- A clear plastic water bath hangs by its flange under an aluminium plate. Six of these parts clamp the flange: two along each long side, one at each end.
- Flange: 3 mm thick, reaching 19 mm out from the bath's wall, with a 2 mm fillet at its root.
- Fixing points: two M4 threads in the plate, 140 mm apart and 12 mm out from the wall; the flange has 5.5 mm holes there.
- Load: a bath filled to the plate pulls down with 300 N, so 50 N for each part.
- Always damp, 37 °C, and touched when the bath is cleaned.
- Quantity: 1,200 a year.

Screw heads alone would press on small spots of soft plastic, so a flat strip spreads the clamping. It is laser cut from 3.04 mm stainless sheet, which needs no coating in the damp, and tumbled so that its edges don't cut a hand or the flange.

At 13 mm wide and centred on the screws, it covers the flange from 5.5 to 18.5 mm out. That clears the root fillet and reaches almost to the flange's edge. The length of 190 mm carries the pressure 25 mm past each screw.

With 50 N spread over 190 mm, the moment midway between the screws is about 560 N mm. The section modulus is 13 x 3.04² / 6 = 20 mm³, so the stress is 28 N/mm². The two holes are 4.5 mm, and the corners have a 3 mm radius.

The part in CadQuery (millimetres):

```python
"""Bath strip."""

import cadquery as cq

CLEARANCE = {3: 3.4, 4: 4.5, 5: 5.5, 6: 6.6, 8: 9, 10: 11}

STRIP_SIZE = (190, 13)
STRIP_T = 3.04
STRIP_SCREWS = [(-70, 0), (70, 0)]

strip = (
    cq.Workplane("XY")
    .rect(*STRIP_SIZE)
    .extrude(STRIP_T)
    .edges("|Z")
    .fillet(3)
    .faces(">Z")
    .workplane(origin=(0, 0, STRIP_T))
    .pushPoints(STRIP_SCREWS)
    .hole(CLEARANCE[4])
)

result = strip
```
